Each corner of a mobile patient lift rolls on a bought swivel castor, and this part connects the castor to the end of the base's side rail. Measure from the swivel axis. The castor has an M10 thread in its king pin and bears against your underside, 109 mm above the floor. Its wheel trails by 32 mm in any direction.

The rail is a steel box section, 30 mm wide with 4 mm walls, and its top is 119 mm above the floor. It begins 70 mm from the swivel axis and may be notched to suit you. The worst wheel load is 1,130 N. Nothing here, bolt head included, may stand higher than 140 mm, because the base goes under furniture. Floors are mopped. 400 a year.

The castor's seat lies 10 mm below the rail's top, so a 10 mm plate let into a notch ends flush and adds no height. It is laser-cut from S355, welded to the rail and coated with it.

With the wheel trailing outward, the load acts 102 mm from the rail's end: 1,130 × 102 = 115 N m. A width of 45 mm gives 750 mm³, so the stress is 154 MPa. The plate runs on to 95 mm from the swivel, which leaves 25 mm lying on the rail's walls, and its extra width leaves room for a weld along both sides.

The outer end is a half circle of 22.5 mm radius about the swivel, so no corner sticks out there. The castor bolt has an 11 mm hole, the only one in the plate. A spare one 42 mm further in couldn't take the castor: it would be only 28 mm from the rail's end, and the 90 mm wheel, turned inward, would strike the rail, whose underside is 69 mm above the floor.

The model, in CadQuery:

```python
"""Castor plate. The swivel axis is at the origin, and the underside, 109 mm above the floor, is z = 0. Toward +x the plate lies at its full width on the rail's walls, flush with the rail's top, and is welded all round."""

import cadquery as cq

CLEAR = {2: 2.2, 3: 3.4, 4: 4.5, 5: 5.5, 6: 6.6, 8: 9, 10: 11}
CASTOR_PLATE_W, CASTOR_PLATE_T, CASTOR_PLATE_L = 45, 10, 95

plate = (
    cq.Workplane("XY")
    .moveTo(0, -CASTOR_PLATE_W / 2)
    .lineTo(CASTOR_PLATE_L, -CASTOR_PLATE_W / 2)
    .lineTo(CASTOR_PLATE_L, CASTOR_PLATE_W / 2)
    .lineTo(0, CASTOR_PLATE_W / 2)
    .threePointArc((-CASTOR_PLATE_W / 2, 0), (0, -CASTOR_PLATE_W / 2))
    .close()
    .moveTo(0, 0)
    .circle(CLEAR[10] / 2)
    .extrude(CASTOR_PLATE_T)
    .edges("|Z and >X")
    .fillet(3)
)

result = plate
```
